- Sends a jet rearward from a pool cleaner to push it along. The owner aims it by hand, up to 25° any way, and it must stay as set.
- Datum: the centre about which it tilts.
- Upstream, an O-ring, 11 × 2 mm, lies in a conical seat whose floor is 5.9 mm from the datum. It must seal at every angle.
- Downstream, a screwed-on retainer has a spherical seat of 7.58 mm radius and a conical mouth that stops a 7.5 mm stem at 25°.
- The body's rear wall is about 12 mm behind the datum, with a window 31 × 36 mm.
- Supply 2.2 bar; wanted thrust about 4 N.
- Chlorinated water. 15,000 a year.

Aim in any direction and a seal at every angle call for a ball. It is 15 mm across, free in the retainer's seat, and the O-ring both seals it and holds it by friction. The jet's reaction passes through the ball's centre, so it doesn't turn the nozzle out of its setting.

Thrust sets the outlet: 2 × 0.22 MPa × 9.1 mm² = 4.0 N from a 3.4 mm bore. The passage narrows steadily from a 5.5 mm inlet. The inlet's edge lies 21.5° off the axis, so at full tilt it reaches 46.5°, still inside the ring's contact at about 52°.

The stem reaches 27 mm from the centre, about 15 mm out of the body, where fingers can turn it. Acetal slides on the rubber and needs no finish. The mould parts at the ball's equator, which the O-ring doesn't reach.

The part in FreeCAD (millimetres):

```python
"""Thrust nozzle. Its inlet stays inside the O-ring at full tilt."""

from math import sqrt
import FreeCAD as App
import Part
from FreeCAD import Vector

BALL_D = 15
NOZZLE_L = 27
NOZZLE_D = 7.5
NOZZLE_INLET = 5.5
NOZZLE_BORE = 3.4

r, stem, inlet = BALL_D / 2, NOZZLE_D / 2, NOZZLE_INLET / 2
neck, mouth = sqrt(r**2 - stem**2), -sqrt(r**2 - inlet**2)

ball = Part.Arc(Vector(inlet, 0, mouth), Vector(r, 0, 0), Vector(stem, 0, neck)).toShape()
outline = Part.makePolygon([
    Vector(stem, 0, neck),
    Vector(stem - 0.25, 0, NOZZLE_L - 0.5),
    Vector(stem - 0.7, 0, NOZZLE_L),
    Vector(NOZZLE_BORE / 2, 0, NOZZLE_L),
    Vector(2.2, 0, 7),
    Vector(inlet - 0.1, 0, 2),
    Vector(inlet, 0, mouth),
])
profile = Part.Face(Part.Wire([ball] + outline.Edges))
nozzle = profile.revolve(Vector(0, 0, 0), Vector(0, 0, 1), 360)

result = nozzle
Part.show(result)
```
